A lantern door, 83 mm high, has the same cross rail at top and bottom: 120,000 a year. Its job is to tie the two uprights together and hold the glass.

Measure from the door's front face and its lower edge. The uprights are 0.5 mm thick and 7.5 mm wide, and lie in front of the rail. Behind them, their side flanges stand 39 mm apart. The pane is 38 mm wide, 81.2 mm high and 2.3 mm thick, give or take 0.2 mm. It lies directly behind the rail and weighs about 18 g.

The glass goes in from behind, after the frame is joined and painted, and must then be held without being squeezed. It should have some play in height, since it warms up. A 10 N pull across the door is shared by the two rails.

The glass arrives last, so whatever holds it must close after painting. Two fingers on each rail do that: 4 mm wide, 22 mm apart, straight until the pane is in, then folded behind it.

The rail is 0.5 mm DC01 steel, 37 mm wide to pass between the flanges. Its face is 7.5 mm tall and laps 6 mm behind each upright for a spot weld. A ledge then turns back under the pane. The fingers fold at the ledge's edge and leave a 2.8 mm seat, so they stay clear of 2.3 mm glass and its scatter.

Between the two ledges there is 82 mm for an 81.2 mm pane, which gives 0.8 mm for cutting and heat.

At 5 N over 7.5 x 0.5 mm the pull is only 1.3 MPa. A progressive die notches and flanges the rail.

The part in FreeCAD (millimetres):

```python
"""Door rail, drawn with its fingers folded; they stand straight until the glass is in.

As the lower rail: y runs down from the face's upper edge to the door's lower edge at y = 7.5.
z runs back from the rail's front, which is 0.5 behind the door's front face. x = 0 is mid-rail.
"""

import math

import FreeCAD as App
import Part
from FreeCAD import Vector

T = 0.5  # sheet
BEND_R = 0.5
FOLD = BEND_R + T  # what a square bend adds to a leg
GLASS_T = 2.3
SIDE_PLAY = 0.5
GLASS_SEAT = GLASS_T + 0.5  # room for the glass's scatter of 0.2 and for paint
FINGER_W, FINGER_L, FINGER_XS = 4, 5, (-11, 11)
DOOR_LEFT = -24
DOOR_RIGHT = 16
FRAME_W = 7.5
DOOR_PANE_W = DOOR_RIGHT - DOOR_LEFT - 2 * (T + SIDE_PLAY)
DOOR_RAIL_W = DOOR_PANE_W - 1
LEDGE = FRAME_W - FOLD  # flat of the face, up to the bend into the ledge
WALL_TOP = T + GLASS_SEAT - BEND_R  # the ledge's rear edge, where the fingers bend, clear of the glass
FINGER_TOP = GLASS_SEAT + 2 * T


def line(*points):
    """Edges through (y, z) points."""
    return Part.makePolygon([Vector(0, y, z) for y, z in points]).Edges


def bend(z, r, side):
    """Quarter arc about (LEDGE, z), bulging to the front (side -1) or the rear (side 1)."""
    d = r * math.sqrt(0.5)
    arc = Part.Arc(
        Vector(0, LEDGE, z + side * r),
        Vector(0, LEDGE + d, z + side * d),
        Vector(0, LEDGE + r, z),
    )
    return [arc.toShape()]


def extrude(edges, x, width):
    """Solid of the profile, centred on x."""
    face = Part.Face(Part.Wire(edges))
    face.translate(Vector(x - width / 2, 0, 0))
    return face.extrude(Vector(width, 0, 0))


# face and ledge, over the full width
rail = extrude(
    line((0, T), (0, 0), (LEDGE, 0))
    + bend(FOLD, FOLD, -1)
    + line((FRAME_W, FOLD), (FRAME_W, WALL_TOP), (FRAME_W - T, WALL_TOP), (FRAME_W - T, FOLD))
    + bend(FOLD, BEND_R, -1)
    + line((LEDGE, T), (0, T)),
    0,
    DOOR_RAIL_W,
)

# fingers, folded behind the glass from the ledge
fingers = []
for x in FINGER_XS:
    finger = extrude(
        line((LEDGE - FINGER_L, FINGER_TOP - T), (LEDGE - FINGER_L, FINGER_TOP), (LEDGE, FINGER_TOP))
        + bend(WALL_TOP, FOLD, 1)
        + line((FRAME_W, WALL_TOP), (FRAME_W, FOLD), (FRAME_W - T, FOLD), (FRAME_W - T, WALL_TOP))
        + bend(WALL_TOP, BEND_R, 1)
        + line((LEDGE, FINGER_TOP - T), (LEDGE - FINGER_L, FINGER_TOP - T)),
        x,
        FINGER_W,
    )
    fingers.append(finger)

result = rail.multiFuse(fingers).removeSplitter()
Part.show(result)
```
